Please design the middle section of a waterproof steering servo's housing. It joins two covers, each 20.2 x 40.5 mm with 1.8 mm corners, whose joint faces are 22.6 mm apart. Heights count from the lower face, and x and y from the middle.

A plug 18.2 x 38.5 mm enters each end, up to 2.9 mm deep, with a 0.6 mm O-ring round it. A motor, 16 mm across, stands at y 9.3, up to height 19.7, and at rated load gives off 5 W, which this piece must take away for some minutes from cold, until the controller stops the drive at 70 °C. A sensor 16.8 mm wide over its ears hangs at y -10.2. M1.6 screws arrive from both ends at x ±8, y -3.1, and 1.7 mm screws pass right through at x ±7.15, y ±17.3. The lead's grommet needs a 6.5 mm hole in the -y end, 9.8 mm up.

The housing drops into a 41 x 20.7 mm chassis opening and meets mud and water. We need 30,000 a year.

Heat settles the material: 5 W has to leave the motor, so the case is aluminium. It stores most of that heat: at 70 °C in still air of 25 °C, its 27 cm² of outer wall sheds only about 1.2 W, so the rated load can't be held without end. Nearly everything inside runs straight from end to end, which suits an extruded 6063-T6 section, sawn, milled at its ends, bored for the motor and drilled for the grommet.

The motor stands in a 16.1 mm cradle that wraps 290 degrees of it. The die holds such a width only to about 0.2 mm either way, and the motor has 0.1 to spare, so the cradle is extruded at 15.5 and bored to 16.1 in the same clamping as the upper recess. The cradle opens toward the end wall. The four 2.1 mm screw passages open through 1.3 mm slits into the larger cavities, so the die needs no thin separate cores for them. Walls are 1.4 mm, which leaves 17.4 mm inside for the sensor.

Each end gets an 18.3 x 38.6 recess, 2.9 deep, and round it a rebate 0.43 deep that squeezes the 0.6 O-ring by 28%. A 0.26 mm lip stays outside the ring, unbroken all round. The M1.6 threads are cut 4.4 deep in bosses of 1.8 radius. Anodising protects the surface.

CAD program (FreeCAD, mm):

```python
"""Middle case. Heights (z) count from the servo's underside, 3.2 below this piece's lower face."""

import math
import FreeCAD as App
import Part
from FreeCAD import Vector

WIDTH, LENGTH, CORNER_R = 20.2, 40.5, 1.8
CASE_BOTTOM = 3.2
CASE_TOP = 25.8
OUTPUT_Y = -10.2
LAST_MESH, OTHER_MESHES = 10.5, 9.0  # centre distances
CENTRE_Y = OUTPUT_Y + LAST_MESH
MOTOR_Y = CENTRE_Y + OTHER_MESHES
SIDE_X = 8.0
SIDE_Y = -3.1
SIDE_D = 1.6
SIDE_THREAD = 4.4
SIDE_CORE = 1.25
SIDE_DRILLED = 5.4
LONG_X = 7.15
LONG_Y = 17.3
SIDE_SCREWS = [(side * SIDE_X, SIDE_Y) for side in (-1, 1)]
LONG_SCREWS = [(side * LONG_X, end * LONG_Y) for end in (-1, 1) for side in (-1, 1)]
JOINT_GLAND = 0.43
CASE_LIP = 0.26
GROMMET_Z = 13.0
GROMMET_HOLE = 6.5
CASE_WALL, CRADLE_D, CRADLE_WALL, CRADLE_OPEN, CRADLE_CHAMFER = 1.4, 16.1, 1.3, 70, 0.3  # the close cradle takes the motor's heat
PORT_D, PORT_R, PORT_SLIT, SIDE_BOSS_R, PROFILE_R = 2.1, 2.2, 1.3, 1.8, 0.4
NEST_WIDTH = 18.3
NEST_LENGTH = 38.6
NEST_R = 1.3
NEST_DEPTH = 2.9
DECK_BOTTOM = CASE_TOP - NEST_DEPTH
HEIGHT = CASE_TOP - CASE_BOTTOM
UP = Vector(0, 0, 1)


def rounded_rectangle(width, length, r):
    """A face at z = 0, centred on the origin, with corners of radius r."""
    x, y = width / 2, length / 2
    k = r * (1 - math.sqrt(0.5))
    edges = [
        Part.LineSegment(Vector(-x + r, -y, 0), Vector(x - r, -y, 0)),
        Part.Arc(Vector(x - r, -y, 0), Vector(x - k, -y + k, 0), Vector(x, -y + r, 0)),
        Part.LineSegment(Vector(x, -y + r, 0), Vector(x, y - r, 0)),
        Part.Arc(Vector(x, y - r, 0), Vector(x - k, y - k, 0), Vector(x - r, y, 0)),
        Part.LineSegment(Vector(x - r, y, 0), Vector(-x + r, y, 0)),
        Part.Arc(Vector(-x + r, y, 0), Vector(-x + k, y - k, 0), Vector(-x, y - r, 0)),
        Part.LineSegment(Vector(-x, y - r, 0), Vector(-x, -y + r, 0)),
        Part.Arc(Vector(-x, -y + r, 0), Vector(-x + k, -y + k, 0), Vector(-x + r, -y, 0)),
    ]
    return Part.Face(Part.Wire([e.toShape() for e in edges]))


def column(x, y, r, seam):
    """A cylinder over the case's height, with its seam edge turned to the angle seam."""
    cylinder = Part.makeCylinder(r, HEIGHT, Vector(x, y, CASE_BOTTOM))
    return cylinder.rotated(Vector(x, y, 0), UP, seam)


def upright_edges(shape):
    return [e for e in shape.Edges if e.BoundBox.ZLength > HEIGHT / 2]


def nest_outline(inset=0.0):
    """The outline of the recess that takes the plug at each end, drawn in by inset."""
    return rounded_rectangle(NEST_WIDTH - 2 * inset, NEST_LENGTH - 2 * inset, max(NEST_R - inset, 0.5))


def case_profile(cradle_d=CRADLE_D):
    """The section with its cradle bored, over the case's height: bay, motor cradle, side bosses and four open screw ports. For the die, cradle_d is 15.5."""
    inner_width, inner_length = WIDTH - 2 * CASE_WALL, LENGTH - 2 * CASE_WALL
    room = Part.makeBox(inner_width, inner_length / 2 + MOTOR_Y, HEIGHT,
                        Vector(-inner_width / 2, -inner_length / 2, CASE_BOTTOM))
    room = room.cut(column(0, MOTOR_Y, CRADLE_D / 2 + CRADLE_WALL, 0))
    room = room.makeFillet(1.0, [e for e in upright_edges(room) if e.CenterOfMass.y > CENTRE_Y])
    # Seams face outwards, clear of the room
    for x, y in SIDE_SCREWS:
        room = room.cut(column(x, y, SIDE_BOSS_R, 0 if x > 0 else 180))
    for x, y in LONG_SCREWS:
        room = room.cut(column(x, y, PORT_R, 0 if x > 0 else 180))
    room = room.makeFillet(PROFILE_R, [e for e in upright_edges(room) if e.CenterOfMass.y < CENTRE_Y])

    gap = LONG_X - PORT_R
    horn_y = MOTOR_Y + gap / math.tan(math.radians(CRADLE_OPEN / 2))
    points = [(0, MOTOR_Y), (gap, horn_y), (gap, inner_length / 2), (-gap, inner_length / 2), (-gap, horn_y), (0, MOTOR_Y)]
    opening = Part.Face(Part.makePolygon([Vector(x, y, CASE_BOTTOM) for x, y in points])).extrude(UP * HEIGHT)

    # Seams of the cradle and the ports lie in their openings
    cuts = [room, column(0, MOTOR_Y, cradle_d / 2, 90), opening]
    cuts += [column(x, y, PORT_D / 2, 180 if x > 0 else 0) for x, y in LONG_SCREWS]
    for end in (-1, 1):
        cuts.append(Part.makeBox(2 * LONG_X, PORT_SLIT, HEIGHT,
                                 Vector(-LONG_X, end * (LONG_Y + 0.1) - PORT_SLIT / 2, CASE_BOTTOM)))

    profile = rounded_rectangle(WIDTH, LENGTH, CORNER_R).translated(UP * CASE_BOTTOM).extrude(UP * HEIGHT)
    for tool in cuts:
        profile = profile.cut(tool)
    return profile.removeSplitter()


case = case_profile()

# At each end: the O-ring's rebate, the nest, and two tapped holes
for face, inward in ((CASE_BOTTOM, 1), (CASE_TOP, -1)):
    rebate = rounded_rectangle(WIDTH - 2 * CASE_LIP, LENGTH - 2 * CASE_LIP, CORNER_R - CASE_LIP)
    case = case.cut(rebate.translated(UP * face).extrude(UP * (inward * JOINT_GLAND)))
    case = case.cut(nest_outline().translated(UP * face).extrude(UP * (inward * NEST_DEPTH)))
    for x, y in SIDE_SCREWS:
        start = Vector(x, y, face + inward * NEST_DEPTH)
        case = case.cut(Part.makeCylinder(SIDE_D / 2, SIDE_THREAD, start, Vector(0, 0, inward)))
        case = case.cut(Part.makeCylinder(SIDE_CORE / 2, SIDE_DRILLED, start, Vector(0, 0, inward)))

chamfer = Part.makeCone(CRADLE_D / 2, CRADLE_D / 2 + CRADLE_CHAMFER, CRADLE_CHAMFER,
                        Vector(0, MOTOR_Y, DECK_BOTTOM - CRADLE_CHAMFER))
case = case.cut(chamfer.rotated(Vector(0, MOTOR_Y, 0), UP, 90))

# Hole for the grommet
case = case.cut(Part.makeCylinder(GROMMET_HOLE / 2, CASE_WALL, Vector(0, -LENGTH / 2, GROMMET_Z), Vector(0, 1, 0)))

result = case.removeSplitter()
Part.show(result)
```
